A coloured trim on the left of a cargo cart's black plastic shroud shows people which end is the front. It lies on the nose's roof and shoulder, a surface curved both ways that is supplied as data, and is held by tape 0.15 mm thick. Measured from the deck's front face and the centreline, it may occupy 0 to 355 mm rearward and 60 to 140 mm outward, which keeps it clear of a roof screw and of a well further back; it carries no load beyond wiping and light knocks, and 300 a year are wanted.

Tape holds only where the part follows the surface, so the underside is the shroud's own surface moved out by the tape's 0.15 mm. The outside is the same surface another 1.5 mm out, which gives an even wall that still flexes a little as it is pressed on.

In plan the trim is about 50 mm wide at the nose and runs back to a point 318 mm behind the deck's front face. Its inner edge is almost straight, moving only from 74 to 70 mm off the centreline. It stops 275 mm above the floor.

A curved skin like this would need a mould of its own for each hand. At 300 a year I print it in PA12 powder, which needs no supports under the curve, and paint it for the colour.

The part in FreeCAD (millimetres):

```python
"""Left nose trim."""

import math
import FreeCAD as App
import Part
from FreeCAD import Vector

SEAT_X = 438
SHROUD_DRAFT = 3
SHROUD_STEPS = 3
SHROUD_RIM_Z, SHROUD_WAIST_Z, SHROUD_TOP_Z, SHROUD_SIDE_Y, PLATEAU_D = 200, 240, 306, 193, 124
SHROUD_SPOKES = [
    (7, 0, 306, 15, 250, 0, 306), (7, 11, 306, 15, 250, 9, 306), (7, 21, 306, 16, 250, 18, 306), (8, 32, 290, 16, 250, 27, 301),
    (8, 42, 289, 16, 250, 35, 301), (9, 51, 289, 16, 250, 43, 301), (10, 60, 290, 16, 250, 51, 301), (11, 72, 306, 16, 255, 59, 305),
    (12, 84, 306, 16, 265, 66, 305), (14, 100, 305, 16, 280, 72, 304), (16, 116, 299, 16, 295, 78, 303), (19, 132, 276, 16, 310, 84, 302),
    (34, 140, 270, 17, 325, 90, 302), (66, 141, 269, 20, 340, 96, 302), (115, 147, 267, 20, 356, 102, 302), (213, 167, 265, 19, 374, 108, 303),
    (325, 187, 263, 20, 395, 113, 304), (385, SHROUD_SIDE_Y, 260, 20, 418, 116, 304), (430, SHROUD_SIDE_Y, 250, 16, 440, 116, 303), (470, SHROUD_SIDE_Y, 262, 12, 460, 112, 300),
    (505, SHROUD_SIDE_Y, 264, 12, 475, 103, 295), (532, SHROUD_SIDE_Y, 254, 14, 486, 91, 290), (553, SHROUD_SIDE_Y, 240, 14, 494, 77, 287), (562, 168, 230, 11, 500, 60, 285),
    (568, 120, 228, 11, 505, 42, 285), (573, 60, 230, 11, 508, 21, 285), (573, 0, 230, 11, 508, 0, 285)]
TRIM_PLAN, TRIM_Z, TRIM_T, TAPE_T = [(0, 74), (318, 70), (160, 100), (30, 126), (0, 126)], 275, 1.5, 0.15
Y = Vector(0, 1, 0)


def blend(points, t):
    """The point at t on the smooth curve that a row of control points steers."""
    k = min(int(t), len(points) - 4)
    s = t - k
    weights = ((1 - s) ** 3, 3 * s**3 - 6 * s**2 + 4, -3 * s**3 + 3 * s**2 + 3 * s + 1, s**3)
    return sum((p * (w / 6) for p, w in zip(points[k:k + 4], weights)), Vector())


def shroud_grid():
    """Half rings of (point, normal) on the shroud's outside, from below its rim up onto the flat top of its roof."""
    spokes = SHROUD_SPOKES + [(x, -y, z, r, u, -v, w) for x, y, z, r, u, v, w in SHROUD_SPOKES[-2:0:-1]]
    centre, lean, net = Vector(SEAT_X, 0, SHROUD_TOP_Z), math.tan(math.radians(SHROUD_DRAFT)), []
    for k, (x, y, z, r, *ridge) in enumerate(spokes):
        before, after, ridge = spokes[k - 1], spokes[(k + 1) % len(spokes)], Vector(*ridge)
        out = Vector(0, y, 0) if abs(y) == SHROUD_SIDE_Y else Vector(before[1] - after[1], after[0] - before[0], 0)
        out.normalize()
        heights = (SHROUD_RIM_Z - 40, SHROUD_RIM_Z - 20, SHROUD_RIM_Z, max(z - 2.5 * r, SHROUD_RIM_Z + 9), z - r, z)
        wall = [Vector(x, y, h) + out * (lean * (SHROUD_WAIST_Z - h)) for h in heights]
        roof, spoke = ridge - wall[-1], Vector(ridge.x - SEAT_X, ridge.y, 0).normalize()
        inward = Vector(roof).normalize()
        net.append([*wall, wall[-1] + inward * r, wall[-1] + inward * (2.5 * r), wall[-1] + roof * 0.6, ridge,
                    *(centre + spoke * (PLATEAU_D / 2 - step) for step in (0, 12, 24, 36))])
    net, rings = [net[-1], *net, *net[:2]], []
    for j in range(SHROUD_STEPS * (len(net[0]) - 3) + 1):
        here, above = ([blend(spoke, j / SHROUD_STEPS + d) for spoke in net] for d in (0, 0.001))
        rings.append([])
        for i in range(SHROUD_STEPS * (len(SHROUD_SPOKES) - 1) + 1):
            t = i / SHROUD_STEPS
            p = blend(here, t)
            up = (blend(above, t) - p).normalize()
            along = (blend(here, t + 0.001) - p).normalize()
            rings[-1].append((p, up.cross(along).normalize()))
    return rings


def shroud_skin(offset):
    """The right half of the shroud's outside, moved out by offset."""
    rings = [[p + n * offset for p, n in ring] for ring in shroud_grid()]
    rings[0] = [Vector(p.x, p.y, SHROUD_RIM_Z - 20) for p in rings[0]]
    rings = [[Vector(p.x, p.y if 0 < k < len(ring) - 1 else 0, p.z) for k, p in enumerate(ring)] for ring in rings]
    wires = []
    for ring in rings:
        curve = Part.BSplineCurve()
        curve.interpolate(Points=ring, Parameters=[float(k) for k in range(len(ring))], InitialTangent=Y, FinalTangent=-Y)
        wires.append(Part.Wire(curve.toShape()))
    return Part.makeLoft(wires, False, False, False, 8).Faces[0]


def make_right_nose_trim():
    plan = [Vector(x, y, TRIM_Z) for x, y in TRIM_PLAN]
    block = Part.Face(Part.makePolygon(plan + plan[:1])).extrude(Vector(0, 0, 50))
    # The two skins slice the block; the trim is the thin slice between them
    pieces, _ = block.generalFuse([shroud_skin(TAPE_T + TRIM_T), shroud_skin(TAPE_T)])
    return min(pieces.Solids, key=lambda s: s.Volume)


result = make_right_nose_trim().mirror(Vector(0, 0, 0), Y)
Part.show(result)
```
